Function: tie the top of a crane's post down to the rear of its base, on the far side. The load is a pull of 18.5 kN; 3,000 are needed a year.

The datum is the upper bolt's centre on the post's side face.

- Upper seat: a vertical face that looks straight out to the side. M16 bolt, square to the face.
- Lower seat: the bolt's centre on its face is 48.5 mm to the rear, 128 mm further out and 1,173 mm down. This face is vertical too, looks inwards, and belongs to a tube that splays outwards by 10 degrees towards the front. M16 bolt, square to the face.
- The part must lie flat on both seats under 30 mm washers.
- Indoor use, oil splashes.

This is a tie, so flat bar is enough. S355, 40 x 6 mm, with 17 mm holes leaves 23 x 6 mm beside each bolt: 18.5 kN / 138 mm² = 134 MPa.

The two seats face different ways and the line between them leans outwards about 6 degrees. A straight bar would touch each seat only on an edge. Two shallow slanted bends, about 8 degrees each, lay both ends flat.

The bends sit 30 mm from the bolts. The pull has a sideways part of about 1.9 kN at the top and 2.0 kN at the foot, and the short tab gives it little lever to prise the end off its seat. It still bends the bar. At worst, with the bolt holding the end no better than a hinge, 2.0 kN x 30 mm = 60 N·m on 40 x 6² / 6 = 240 mm³ makes 250 MPa at the bend. The pull adds 18.5 kN / 240 mm² = 77 MPa, so 327 MPa in all, under the 355 MPa at which S355 yields.

The blank is laser cut with 12 mm corners, then bent, and drilled only afterwards, square to each end, so that bending errors don't move the holes. Powder coat finishes it.

The model, in CadQuery:

```python
"""Far stay.

The origin is the upper bend, midway through the bar's thickness, not the brief's datum;
x runs down the bar to the lower bend, and z points outwards, away from the post.
"""

import math

import cadquery as cq

Z = cq.Vector(0, 0, 1)
SIDES = (-1, 1)
TUBE = 70
STUB_TUBE = (TUBE, TUBE, 5)
M16_HOLE = 16.5
BIG_CASTER = (90, 120, 20)
BASE_Z = BIG_CASTER[1] + TUBE / 2
SIDE_Y = 180
SPLAY = 10
STAY_AT = 105
CHANNEL = (TUBE + 2, 6, 14)  # the folded channel round the front end of the lower seat's tube: inside width, thickness, inside radius
CROSS_X = 440
STUB_SHIFT = (CHANNEL[0] - STUB_TUBE[0]) / 2  # the lower seat's tube is welded in against the channel's inner flank, so it sits 1 mm inwards
FOOT_PLATE = (90, 200, 8)
POST_Z = BASE_Z + TUBE / 2 + FOOT_PLATE[2]
LEAN = 14
STAY_ON_POST = 1165
STRIP = 40
STRIP_T = 6
STAY_TAB = 30
CRANE = cq.Location((0, 0, 0), (0, 0, 1), -90)
SIDE = {s: CRANE * cq.Location((0, s * SIDE_Y, BASE_Z), (0, 0, 1), s * SPLAY) for s in SIDES}
STUB = {s: SIDE[s] * cq.Location((0, -s * STUB_SHIFT, 0)) for s in SIDES}
POST = CRANE * cq.Location((CROSS_X, 0, POST_Z), (0, 1, 0), -90 - LEAN)


def place(loc, point=(0, 0, 0)):
    return cq.Vector((loc * cq.Location(point)).toTuple()[0])


def turn(vector, direction, angle):
    return place(cq.Location((0, 0, 0), direction, angle), vector)


def stay_layout(s):
    """In the stay's middle plane, each end's knee, bend direction, bend angle, hole before bending, hole after bending and normal."""
    seats = [
        POST * cq.Location((STAY_ON_POST, s * (TUBE + STRIP_T) / 2, 0)),
        STUB[s] * cq.Location((STAY_AT, -s * (STUB_TUBE[0] + STRIP_T) / 2, 0)),
    ]
    holes = [place(p) for p in seats]
    normals = [place(p, (0, 1, 0)) - place(p) for p in seats]
    run = (holes[1] - holes[0]).normalized()
    knees = [
        h - (run - n * run.dot(n)).normalized() * (end * STAY_TAB)
        for h, n, end in zip(holes, normals, SIDES)
    ]
    run, mean = (knees[1] - knees[0]).normalized(), normals[0] + normals[1]
    middle = cq.Plane(origin=knees[0], xDir=run, normal=mean - run * mean.dot(run))
    ends = []
    for hole, knee, normal in zip(holes, knees, normals):
        normal = middle.toLocalCoords(middle.origin + normal)
        hole, knee = middle.toLocalCoords(hole), middle.toLocalCoords(knee)
        direction, angle = Z.cross(normal).normalized(), math.degrees(Z.getAngle(normal))
        flat = knee + turn(hole - knee, direction, -angle)
        ends.append((knee, direction, angle, flat, hole, normal))
    return ends


s = 1

ends = stay_layout(s)
top, foot = (end[3] for end in ends)
bar = (
    cq.Workplane("XY", origin=((top.x + foot.x) / 2, 0, 0))
    .box(foot.x - top.x + STRIP + 20, STRIP, STRIP_T)
    .edges("|Z")
    .fillet(12)
)

# the two shallow bends are drawn without their radius
stay, tabs = bar, []
for knee, direction, angle, flat, hole, normal in ends:
    outward = direction.cross(Z)
    if outward.dot(flat - knee) < 0:
        outward = outward * -1
    mitre = cq.Plane(origin=knee, xDir=direction, normal=turn(outward, direction, angle / 2))
    beyond = cq.Workplane(mitre).rect(400, 400).extrude(200)
    tabs.append(bar.rotate(knee, knee + direction, angle).intersect(beyond))
    stay = stay.cut(beyond)
for tab in tabs:
    stay = stay.union(tab)

# Drilled after bending, square to each end.
for knee, direction, angle, flat, hole, normal in ends:
    drill = (
        cq.Workplane(cq.Plane(origin=hole, xDir=direction, normal=normal))
        .circle((M16_HOLE + 0.5) / 2)
        .extrude(STRIP_T, both=True)
    )
    stay = stay.cut(drill)

result = stay
```
